An oil trap under a mist collector is a pot of square steel tube, 100 mm outside with 3 mm walls, that hangs from a vertical steel pipe of 33.4 mm outside diameter. The pipe enters the pot on its centre line and continues down into the oil. This part closes the pot's top and joins it to the pipe, oil-tight. It carries the filled trap, about 35 N. The fitter steadies the pot when its plug is turned, so no spanner load comes here. The trap sits near the floor, where people clean by hand. 120 needed a year.

The load is small, so tight welds decide the shape. A flat 3 mm plate of S235 matches the pot's wall, and both edges of the joint heat alike.

The plate is 110 mm square. It stands 5 mm past the tube on every side, a ledge for a continuous fillet weld without any edge preparation. The centre hole is 34 mm. A hole of 33.6 mm would leave 0.1 mm all round a pipe of exactly 33.4 mm. Steel pipe of this size may be 0.4 mm over or under, though, and for one of 33.8 mm that hole would be 0.2 mm too small. With 34 mm the gap is 0.1 to 0.5 mm all round, still close enough to weld. A plate this thin does not hold the pipe upright, so it is squared up before welding.

Corners are rounded to 8 mm because hands reach round the pot during cleaning. Laser cutting gives outline and hole in one go. The plate is not sized for the full torque of a pipe spanner.

The model, in CadQuery:

```python
"""Trap lid."""

import cadquery as cq

HAND_R = 8
SLIP = 0.2
NPT1_D = 33.4
NPT1_OVER = 0.4  # steel pipe may be this much over its nominal diameter
POT_W = 100
POT_T = 3
POT_RIM = 5


def make_trap_floor():
    return (
        cq.Workplane("XY")
        .rect(POT_W + 2 * POT_RIM, POT_W + 2 * POT_RIM)
        .extrude(POT_T)
        .edges("|Z")
        .fillet(HAND_R)
    )


result = make_trap_floor().faces(">Z").workplane(origin=(0, 0, POT_T)).hole(NPT1_D + NPT1_OVER + SLIP)
```
